Each tweeter has two of these connections, so 40,000 a year. One joins an end of the moving voice coil to a fixed brass terminal.

Datum: the coil's axis, and the underside of the terminal's foot.
- The coil sits on a film tube, 25.8 mm outside. Its top turn is 1.23 mm below the datum. The coil's end, a thin aluminium ribbon, is welded to the connection beside the tube.
- The terminal's foot is 3.6 mm wide and starts at 16.3 mm radius. The connection is soldered to its underside.
- A steel plate with a 26.5 mm bore lies 0.85 mm below the datum and must not be touched.

The coil moves about 0.04 mm each way at 6 kHz and higher, for the life of the unit. The current is 1.65 A. The connection must add next to no stiffness or weight.

Fatigue decides this part, since it flexes thousands of times a second. A thin strip of phosphor bronze suits it: springy, easy to solder, and a fair conductor.

The strip is 0.1 mm thick and 1 mm wide. Its free span from tube to foot is about 3.35 mm, so 0.04 mm of travel bends it to 3 × 110,000 × 0.1 × 0.04 / 3.35² = 118 MPa at most, which hard phosphor bronze bears for good. The strip pushes back with 0.12 N at that travel, 1% of the coil's peak force of 12 N. The resistance is about 0.006 ohm, which makes 0.016 W of heat.

That stress holds only well below the strip's own resonance, and this sets the thickness. A 0.05 mm strip would bend to only 59 MPa. But held stiffly at both ends, with a sound speed of 3,535 m/s in the bronze, its span would resonate at 1.03 × 3,535 × 0.00005 / 0.00335² = 16 kHz. The tube is thin film and gives: if it holds its end only as a hinge would, the 1.03 becomes 0.71 and the resonance 11 kHz. Both lie inside the audible band, where the swing builds up many times over and can crack the strip. At 0.1 mm the resonance is 0.71 × 3,535 × 0.0001 / 0.00335² = 22 kHz even with the tube as a hinge, above the audible band.

One leg, 1.1 mm long, lies against the tube and takes the weld. It ends 0.13 mm above the coil. The other runs out 4.4 mm and laps the foot by 1 mm. It stays 0.75 mm above the steel.

The bend has a 0.2 mm inside radius, twice the thickness. Constant width lets the strip be sheared from slit foil and bent in one machine.

CAD program (CadQuery, mm):

```python
"""Lead. Foil strip from the former to the underside of a terminal's foot.

X = 0 is the former's outside, 12.9 mm from the coil's axis; Z = 0 is the foot's underside.
"""

import cadquery as cq

COIL_D = 25.8
FOIL = 0.1  # keeps the strip's resonance above the audible band
TERMINAL_R = 30
FOOT_L = 13.7
LEAD_W, LEAD_H, LEAD_BEND_R, LEAD_LAP = 1, 1.1, 0.2, 1
LEAD_L = TERMINAL_R - FOOT_L + LEAD_LAP - COIL_D / 2

bend = LEAD_BEND_R + FOIL

result = (
    cq.Workplane("XZ")
    .moveTo(0, -LEAD_H)
    .lineTo(0, -bend)
    .tangentArcPoint((bend, 0), relative=False)
    .lineTo(LEAD_L, 0)
    .lineTo(LEAD_L, -FOIL)
    .lineTo(bend, -FOIL)
    .tangentArcPoint((FOIL, -bend), relative=False)
    .lineTo(FOIL, -LEAD_H)
    .close()
    .extrude(LEAD_W / 2, both=True)
)
```
